A hose bracket has to stand off the flank of a robot's upper arm. At this point its inner face is 19 mm from a flat Ø12 boss on the aluminium casting, and parallel to it. An M5 screw runs through the bracket into the boss and is tightened to about 4 kN. The spacer between them must keep that distance and not settle while the hose tugs and the arm shakes. Oil mist and splashes reach it. The yearly need is 1,000.

A plain sleeve round the screw is enough: the screw clamps it, and it needs no fixing of its own. It is turned from C45 bar and blackened.

The length is 19 mm. Both ends are turned square, so the bracket isn't bent when the screw is tightened.

The outside is Ø10, which stays on the Ø12 boss even when the sleeve sits off centre. The bore is Ø5.5, a clearance hole for the M5. All edges have a 0.4 mm chamfer, so the ends bear on a ring from Ø6.3 to Ø9.2, or 35 mm². The screw's 4 kN then press with 4,000 / 35 = 114 MPa. Steel bears that easily, and it is moderate for the casting below.

The model, in CadQuery:

```python
"""Long post."""

import cadquery as cq

POST_SEATS = (cq.Vector(-36, -60, 178), cq.Vector(-47, -69, 254))
EDGE = 0.4  # chamfer on turned edges
BRACKET_Y = -79  # the inner face of the upper arm's conduit bracket

length = POST_SEATS[0].y - BRACKET_Y

result = (
    cq.Workplane("XY")
    .circle(10 / 2)
    .circle(5.5 / 2)
    .extrude(length)
    .faces("|Z")
    .edges()
    .chamfer(EDGE)
)
```
